A removable wing on an unmanned aircraft hangs on one round spar, so something must stop it turning about that spar; this piece does so, 184 mm behind the spar's axis. It stays in the wing, bonded into two 10 mm aluminium ribs at 636 and 1,010 mm from the aircraft's centreline, and plugs into a fixed bush of 25.3 mm bore that reaches from 586 to 616 mm, with a 2 mm lead-in at each end. The wing twists with up to 130 N m, it is rigged outdoors by hand, and 24 are needed a year.

The twist becomes a side force of 130 / 0.184 = 710 N at the bush. From the bush's middle to the first rib is 35 mm, so the bending is 25 N m. A 7075-T6 tube of 25 x 2 mm has a section modulus of 770 mm³ and sees about 32 MPa. Strength would allow less, but the bush sets the diameter, and the tube weighs only 0.19 kg.

It is sawn to 460 mm and needs no other shaping. The inner end reaches to 560 mm, right through the bush and 26 mm beyond, so the full 26 mm of bore between the bush's lead-ins always bears. The outer end stands 5 mm past the second rib. Two ribs 374 mm apart hold it in line, which one rib could not do. The 0.3 mm of play in the bush lets it slide home together with the spar.

CAD program (FreeCAD, mm):

```python
"""Wing pin. x runs outboard from its inner end, which lies 560 mm from the aircraft's centreline."""

import FreeCAD as App
import Part
from FreeCAD import Vector

PIN_D = 25
PIN_WALL = 2
PIN_SPAN = (560, 1020)
X = Vector(1, 0, 0)


def tube(d, wall, length, along=X):
    outer = Part.makeCylinder(d / 2, length, Vector(0, 0, 0), along)
    bore = Part.makeCylinder(d / 2 - wall, length, Vector(0, 0, 0), along)
    return outer.cut(bore)


pin = tube(PIN_D, PIN_WALL, PIN_SPAN[1] - PIN_SPAN[0])

result = pin
Part.show(result)
```
